- Turns the input sleeve of a hollow reducer in a robot's swivel.
- Sleeve: 70 mm pilot, 5 mm high, on an 88 mm shoulder with six M4 threads on a 79 mm circle. The shoulder is the datum.
- Driven by a pinion of module 1.5 with 28 teeth, its axis 90 mm away.
- Chamber: 150 mm across, from 4 mm below the shoulder to 19 mm above. Screw heads must stay inside it.
- Torque 10.5 N·m continuous, 32 N·m peak, reversing. The pinion turns at up to 4,630 rpm, in grease.
- The reducer behind it divides by 32.5.
- 3,000 a year.

Centres of 90 mm and a 28-tooth pinion of module 1.5 call for 92 teeth, 141 mm over the tips, with 4.5 mm left to the chamber wall.

The load is light: 32 N·m at 69 mm radius is 460 N, about 46 MPa at the root of a 15 mm wide tooth. Wear counts for more, since the teeth meet at 10 m/s. So I choose 16MnCr5, turned from thick-walled tube, hobbed and carburised. The bore is ground after hardening to run true on the pilot.

The web is 8 mm thick, and a 120 mm recess above it hides the screw heads. It leaves 7 mm of rim under the tooth roots. Tooth gaps are cut 0.08 mm wider than half the pitch for play, which the reducer divides by 32.5.

CAD program (CadQuery, mm):

```python
"""Swivel gear."""

import math
import cadquery as cq

CLEAR = {3: 3.4, 4: 4.5, 5: 5.5, 6: 6.6, 8: 9, 10: 11, 16: 18}


def polar(r, angle):
    return r * math.cos(math.radians(angle)), r * math.sin(math.radians(angle))


def cut_teeth(body, module, teeth, z0, z1, backlash=0.08):
    """Involute teeth, 20 degrees, with a tooth on +x."""
    pitch_r = module * teeth / 2
    base_r, root_r, top_r = pitch_r * math.cos(math.radians(20)), pitch_r - 1.25 * module, pitch_r + 1.1 * module

    def involute(r):
        a = math.acos(base_r / r)
        return math.tan(a) - a

    def half(r):
        return math.degrees((math.pi * module / 2 + backlash) / (2 * pitch_r) - involute(pitch_r) + involute(r))

    middle_r = (root_r + top_r) / 2
    gap = (
        cq.Workplane("XY", origin=(0, 0, z0))
        .moveTo(*polar(root_r, -half(root_r)))
        .threePointArc((root_r, 0), polar(root_r, half(root_r)))
        .threePointArc(polar(middle_r, half(middle_r)), polar(top_r, half(top_r)))
        .threePointArc((top_r, 0), polar(top_r, -half(top_r)))
        .threePointArc(polar(middle_r, -half(middle_r)), polar(root_r, -half(root_r)))
        .close()
        .extrude(z1 - z0)
        .val()
    )
    gaps = (
        cq.Workplane("XY")
        .polarArray(0, 180 / teeth, 360, teeth)
        .eachpoint(lambda loc: gap.moved(loc))
    )
    return body.cut(gaps)


OUTSIDE_D, HEIGHT = 141, 15
BORE_D, FLOOR = 70, 8
RECESS_D = 120
CHAMFER = 0.5
BOLT_CIRCLE, BOLTS = 79, 6

outer_r, bore_r, recess_r = OUTSIDE_D / 2, BORE_D / 2, RECESS_D / 2

# (radius, z) around the turned section, with a lead-in on each free edge
blank = (
    cq.Workplane("XZ")
    .polyline([
        (outer_r - CHAMFER, 0),
        (outer_r, CHAMFER),
        (outer_r, HEIGHT - CHAMFER),
        (outer_r - CHAMFER, HEIGHT),
        (recess_r + CHAMFER, HEIGHT),
        (recess_r, HEIGHT - CHAMFER),
        (recess_r, FLOOR),
        (bore_r + CHAMFER, FLOOR),
        (bore_r, FLOOR - CHAMFER),
        (bore_r, CHAMFER),
        (bore_r + CHAMFER, 0),
    ])
    .close()
    .revolve(360, (0, 0, 0), (0, 1, 0))
)

bolts = (
    cq.Workplane("XY", origin=(0, 0, FLOOR + 1))
    .polarArray(BOLT_CIRCLE / 2, 0, 360, BOLTS)
    .circle(CLEAR[4] / 2)
    .extrude(-(FLOOR + 2))
)

result = cut_teeth(blank.cut(bolts), module=1.5, teeth=92, z0=0, z1=HEIGHT)
```
